- Turns a drone's elevator from a lever inside the fuselage. It stays in the elevator and plugs into the lever each time the crew fits the foreplane.
- Datum: the lever's outer face, x outboard.
- Lever: a square hole of 4.55 mm from x -18 to 0, with a countersunk mouth and an M3 set screw that presses on one flat.
- Bearing: a plain plastic bore of 6.25 mm from x 5.7 to 55.7.
- Elevator: spruce, 12 mm thick, starting at x 58.7. It has a blind bore of 6.1 mm, 40 deep, and a 2.1 mm cross hole 20 mm in.
- Torque: 0.33 N m at full speed, 3.2 N m if the servo stalls. Travel is 25° one way and 15° the other.
- Rain and dew reach it.
- Two per aircraft, 60 a year.

The bearing and the elevator call for a 6 mm round and the lever for a square, so I start from 6 mm stainless bar, which doesn't rust in the open bearing. It is sawn to 115.7 mm, then milled and drilled.

The inner 18.2 mm is milled to a 4.5 mm square, 0.05 mm under the lever's hole. The set screw takes out that play. A 0.6 mm lead-in on the end helps the crew find the hole.

The square is the weakest section. At full speed it sees 17 N/mm² in shear. With the servo stalled it sees 3,200 / (0.208 x 4.5³) = 169 N/mm², too much for soft 304, so the bar must be cold-drawn.

The outer end goes 39 mm into the elevator, 1 mm short of the bore's bottom. Glue there carries the stall torque at 1.5 N/mm², and a pin through the 2 mm cross hole backs it up.

CAD program (FreeCAD, mm):

```python
"""Torque rod. x runs outboard from the aircraft's middle; the lever's outer face, the brief's datum, lies at x = 44.3."""

import FreeCAD as App
import Part
from FreeCAD import Vector

ELEVATOR_SPAN = (103, 523)
ROD_D, ROD_SQUARE, ROD_SOCKET, ROD_PIN_AT, ELEVATOR_LINK_X = 6, 4.5, 40, 20, 47.3
JOURNAL = 12
LEVER = 6
LEAD_IN = 0.6
BALL = 6


def square(x, side):
    """A square wire across the rod, centred on its axis."""
    h = side / 2
    return Part.makePolygon([
        Vector(x, -h, -h),
        Vector(x, h, -h),
        Vector(x, h, h),
        Vector(x, -h, h),
        Vector(x, -h, -h),
    ])


LEVER_X = ELEVATOR_LINK_X - BALL / 2
ROD_ENDS = (LEVER_X - LEVER - JOURNAL, ELEVATOR_SPAN[0] + ROD_SOCKET - 1)
ROD_LENGTH = ROD_ENDS[1] - ROD_ENDS[0]

rod = Part.makeCylinder(ROD_D / 2, ROD_LENGTH, Vector(ROD_ENDS[0], 0, 0), Vector(1, 0, 0))
rod.rotate(Vector(0, 0, 0), Vector(1, 0, 0), 90)  # keeps the seam clear of the pin hole

along = Vector(LEVER + JOURNAL + 0.2, 0, 0)
around = Part.Face(square(ROD_ENDS[0], 10)).extrude(along)
core = Part.Face(square(ROD_ENDS[0], ROD_SQUARE)).extrude(along)
rod = rod.cut(around.cut(core))

# lead-in
lead_in = Part.makeLoft([
    square(ROD_ENDS[0], ROD_SQUARE - 2 * LEAD_IN),
    square(ROD_ENDS[1], ROD_SQUARE + 2 * (ROD_LENGTH - LEAD_IN)),
], True)
rod = rod.common(lead_in)

rod = rod.cut(Part.makeCylinder(1, 10, Vector(ELEVATOR_SPAN[0] + ROD_PIN_AT, 0, -5)))

result = rod
Part.show(result)
```
